Design the push button on a toy robot's chest. It passes a child's finger press to a small switch behind it.

Distances run forward along the button's axis from the tip of the switch's plunger.

- Switch: plunger 3.5 mm across, works at 1 N, contact at 0.5 mm, full stroke 1.1 mm. Its 6 × 6 mm body begins 1.5 mm behind the tip.
- Chest panel: hole 10.9 mm across; the rear face round it is at 1.6 mm, the outer skin at about 4.6 mm. A dished ring, about 13 mm across at the skin, takes the hole's front edge back to about 3.7 mm.
- Two posts, 4.6 mm across, stand 10.4 mm to either side of the axis.
- The button goes in from behind and must not come out forwards. No build tolerance may hold the switch down.
- The robot tips at about 2 N, so harder presses come only when it is held.
- 60,000 a year, white, for indoor use.

Everything here is set along one line: plunger, stop and skin. A white ABS moulding does it in one piece.

The body is 10.4 mm across, 0.25 mm a side smaller than its hole. Its face stands 5 mm ahead of the plunger, just proud of the skin, and has a 0.6 mm edge radius. At full stroke it is at 3.9 mm, still ahead of the hole's dished edge, so a finger can follow it. A 12.6 mm flange, 1 mm thick, keeps it in. The flange's front face is at 1.3 mm and the stop at 1.6 mm, so 0.3 mm stays free and tolerances can't preload the switch.

A 3 mm post in the middle stands 0.3 mm out behind the flange, so only the post meets the plunger. At full stroke the flange is still 0.7 mm from the switch's body. The inside is hollow, with 1.2 mm walls and a 1.5 mm top, so that most of the face doesn't sink as it cools. Its middle still will, because the solid post behind it is 3 mm thick, twice the top. Before the mould is made, the post must get a 1.4 mm hole from behind, 3.5 mm deep, which leaves it a 0.8 mm wall.

The model, in build123d:

```python
"""Chest button. Its origin is the tip of the post that meets the switch, and +z points forward, out of the chest.

Sizes that end in _Y are places in the whole robot, where y runs to the rear.
"""

import math
from build123d import *

UP = (0, 0, 1)
RIGHT = (1, 0, 0)
DRAFT = 0.6
BUTTON_D = 10.4
BUTTON_FACE_Y = -37.6
BUTTON_SEAT_Y = -34.2
KEY_LIFT = 0.3  # a key lies on its switch this far under its stop, so that no tolerance holds a switch down
KEY_FLANGE_T = 1
KEY_WALL = 1.2
KEY_POST_D = 3
KEY_POST_OUT = 0.3
CHEST_POST_Y = BUTTON_SEAT_Y + KEY_LIFT + KEY_FLANGE_T + KEY_POST_OUT


def tan(degrees):
    return math.tan(math.radians(degrees))


def facing(at, way):
    """The plane through a point that looks along a main axis."""
    return Plane(at, x_dir=UP if way[0] else RIGHT, z_dir=way)


def peg(at, way, d, length, draft=DRAFT):
    """A round post or core pin, d across at its start; a negative draft widens it."""
    if not draft:
        return Solid.make_cylinder(d / 2, length, facing(at, way))
    return Solid.make_cone(d / 2, d / 2 - length * tan(draft), length, facing(at, way))


height, flange = CHEST_POST_Y - BUTTON_FACE_Y, KEY_POST_OUT
with BuildPart() as button:
    add(peg((0, 0, flange), UP, BUTTON_D, height - flange))
    fillet(button.edges().group_by(Axis.Z)[-1], 0.6)
    add(peg((0, 0, flange), UP, BUTTON_D + 2.2, KEY_FLANGE_T, 0))
    add(peg((0, 0, flange), UP, BUTTON_D - 2 * KEY_WALL, height - flange - 1.5), mode=Mode.SUBTRACT)
    add(peg((0, 0, 0), UP, KEY_POST_D, height - 1, -DRAFT))

result = button.part
```
